This panel closes the lower front of a battery cabinet on a lifting machine, and comes off whenever the batteries are changed. The cabinet's front is 570 mm wide. Heights count from its lower edge, widths from its centre line. A separate instrument panel begins at 486 mm. Captive M4 nuts wait at ±275 mm, at heights of 32 and 468 mm, and at ±82 mm, at 11 mm. Six M8 bolts at ±35 mm, at heights of 19, 63 and 167 mm, pass through to a steel tongue behind and clamp a grip's mounting plate on the outside. Sealing tape 20 mm wide, squeezed to 1 mm, lies on the cabinet's rim and on the tongue, and more of it bridges the joint with the instrument panel from behind. Site rain and knocks are normal. We build 60 cabinets a year.

The panel carries little itself. The grip's pull goes through the M8 bolts into the tongue, and the sheet is only clamped between. So 1.5 mm DC01 is enough, and it stays flat, with no folds.

It measures 567 × 484 mm. That keeps it 1.5 mm inside the cabinet's sides and lower edge, where a protruding edge would catch, and leaves 0.5 mm to the instrument panel. The corners have a 2 mm radius.

Six 4.5 mm holes take the M4 screws and six 9 mm holes the bolts. This clearance absorbs the errors of a folded cabinet. The side screws sit 8.5 mm from the edge, over the rim and its tape.

Laser cutting makes outline and holes in one go. The edges are then broken, because the panel is handled at every battery change and powder coat is thin on a sharp edge. It is powder coated orange.

The model, in build123d:

```python
"""Front cover.

The heights in the constants count from 195 mm below the cabinet's lower edge.
In the solid, y = 0 is the panel's own lower edge, 1.5 mm above the cabinet's.
"""

from functools import cache
from build123d import *

CLEAR = {3: 3.4, 4: 4.5, 5: 5.5, 6: 6.6, 8: 9, 10: 11, 12: 13.5}  # ISO 273 clearance holes
CABINET_W = 570
CABINET_BOTTOM = 195
CABINET_TOP = 785
SHEET = 1.5
INSIDE_W = CABINET_W - 2 * SHEET
SEAM, SEAM_GAP, COVER_R = 681, 0.5, 2
COVER_SCREW_X, COVER_SCREW_HEIGHTS, RIM_SCREW_X, RIM_SCREW_IN = 275, (227, 663, 763), 82, 11
STRAP_BOLT_X = 35
STRAP_BOLT_HEIGHTS = (214, 258, 362)
SIDES = (-1, 1)
RIM_SCREW_HEIGHTS = (CABINET_BOTTOM + RIM_SCREW_IN, CABINET_TOP - RIM_SCREW_IN)
SIDE_SCREWS = [(side * COVER_SCREW_X, height) for side in SIDES for height in COVER_SCREW_HEIGHTS]
RIM_SCREWS = [(side * RIM_SCREW_X, height) for height in RIM_SCREW_HEIGHTS for side in SIDES]
STRAP_BOLTS = [(side * STRAP_BOLT_X, height) for side in SIDES for height in STRAP_BOLT_HEIGHTS]


def front_panel(bottom, top, holes):
    """A flat panel between two heights, with the cover screws that fall on it; y counts from its lower edge."""
    with BuildPart() as panel:
        with BuildSketch():
            RectangleRounded(INSIDE_W, top - bottom, COVER_R, align=(Align.CENTER, Align.MIN))
            for (x, height), d in holes + [(at, CLEAR[4]) for at in SIDE_SCREWS + RIM_SCREWS if bottom < at[1] < top]:
                with Locations((x, height - bottom)):
                    Circle(d / 2, mode=Mode.SUBTRACT)
        extrude(amount=SHEET)
    return panel.part


@cache
def make_front_cover():
    return front_panel(CABINET_BOTTOM + SHEET, SEAM - SEAM_GAP, [(at, CLEAR[8]) for at in STRAP_BOLTS])


result = make_front_cover()
```
